A vehicle's battery lives in this tube, one each and 600 a year, at 1.0 MPa in sea water, and the owner wants to see any water inside before opening it. A plug enters each end: its piston is 79.95 mm across and 19.1 long, with a groove for a 2.6 mm locking cord at 3 to 5.8 mm from the shoulder and two grooves, 75.96 mm across the floor, for 2.62 mm O-rings from 7.5 to 16.5 mm. Between the plugs lies a stack 262 mm long and up to 75 mm across, clamps outside are made for 88.9 mm, and with the cord in place a plug may be pulled with 120 N.

Clear cast acrylic shows a leak, and stock tube of 88.9 x 76.2 mm fits both clamps and contents. At 1.0 MPa the hoop stress is 2 x 44.45²/(44.45² - 38.1²) = 7.5 MPa, modest for acrylic. The stack and two pistons make it 300 mm long.

Cast tube varies in bore, so each end is turned to an 80.1 mm seat, which squeezes the O-rings by 21 %.

In its groove, but not yet squeezed, an O-ring is 81.2 mm across and would be cut on the cord's groove. So the mouth is 81.6 mm wide as far as that groove, and a 25° ramp behind it presses the ring down to the seat. A second ramp leads on to the bore.

The cord's groove leaves 3 mm of wall, but it lies outside the seals, where the pressure is equal on both sides. A milled slot, 17 x 3.4 mm, at each end lets the cord be fed in. The cord bears on a step only 0.65 mm deep, but nearly all round: 120/(π x 82 x 0.65) = 0.7 MPa.

The model, in build123d:

```python
"""Battery tube."""

import math
from types import SimpleNamespace as Sizes
from build123d import *

POWER = Sizes(od=88.9, bore=76.2, length=300, piston=79.95, piston_l=19.1, lip=7.9, inner=62, cap=6, circle=82.6, screw=3, clock=30, tab=22,
              cord=3, grooves=(7.5, 13), groove_w=3.5, section=2.62, face_d=69.5, mounts=4, mount_circle=68.6, relief=72, dish=2.5)
SEAT_PLAY, SEAT_EXTRA = 0.15, 1
SQUEEZE = 0.21
MOUTH_PLAY, RAMP, TUBE_EDGE = 0.2, 25, 0.4  # a free O-ring passes the cord's groove and slot by this much, and is squeezed on a ramp behind them
CORD_GROOVE = 2.8
CORD_SLOT = (17, 3.4)


def mirrored(half, axis="x"):
    """A whole outline from its half; the other half lies at -x or -y."""
    return half + [(-x, y, *r) if axis == "x" else (x, -y, *r) for x, y, *r in reversed(half)]


def outline(corners):
    """A face through corners (x, y, radius)."""
    spans = []
    for before, (x, y, *radius), after in zip(corners[-1:] + corners[:-1], corners, corners[1:] + corners[:1]):
        corner, r = Vector(x, y), sum(radius)
        a, b = ((Vector(*p[:2]) - corner).normalized() for p in (before, after))
        half = math.radians(a.get_angle(b)) / 2
        spans.append((corner + a * (r / math.tan(half)), corner + (a + b).normalized() * (r / math.sin(half) - r), corner + b * (r / math.tan(half))) if r else (corner,))
    edges = []
    for span, following in zip(spans, spans[1:] + spans[:1]):
        edges += [Edge.make_three_point_arc(*span)] if len(span) > 1 else []
        edges.append(Edge.make_line(span[-1], following[0]))
    face = Face(Wire(edges))
    return face if face.normal_at().Z > 0 else -face


def turned(profile):
    """The section (radius, z) of a round piece, ready to revolve about z."""
    return Plane.XZ * outline(profile)


def seat_r(h):
    return (h.piston + SEAT_PLAY) / 2


def gland(h):
    """The depth that leaves an O-ring its squeeze."""
    return round(h.section * (1 - SQUEEZE), 2)


def mouth_r(h):
    return seat_r(h) + round(h.section - gland(h) + MOUTH_PLAY, 2)


def tube_bore(h):
    """(radius, z) from the end inward: a wide mouth for the cord, a ramp to the O-rings' seat, and a ramp to the bore."""
    end, run = h.length / 2, 1 / math.tan(math.radians(RAMP))
    groove, floor = end - h.cord - CORD_GROOVE, end - h.piston_l - SEAT_EXTRA
    return [(mouth_r(h) + TUBE_EDGE, end), (mouth_r(h), end - 1), (mouth_r(h), groove), (seat_r(h), groove - run * (mouth_r(h) - seat_r(h))),
            (seat_r(h), floor), (h.bore / 2, floor - run * (seat_r(h) - h.bore / 2))]


h = POWER

end, deep, bore = h.length / 2, seat_r(h) + CORD_GROOVE / 2, tube_bore(h)
groove = [(mouth_r(h), end - h.cord), (deep, end - h.cord), (deep, end - h.cord - CORD_GROOVE)]
half = [(h.od / 2, end - TUBE_EDGE), (h.od / 2 - TUBE_EDGE, end), *bore[:2], *groove, *bore[2:]]
with BuildPart() as part:
    revolve(turned(mirrored(half, "y")), Axis.Z)
    with BuildSketch(Plane.YZ):
        with GridLocations(0, h.length - 2 * h.cord - CORD_GROOVE, 1, 2):
            SlotOverall(*CORD_SLOT)
    extrude(amount=h.od, mode=Mode.SUBTRACT)

result = part.part
```
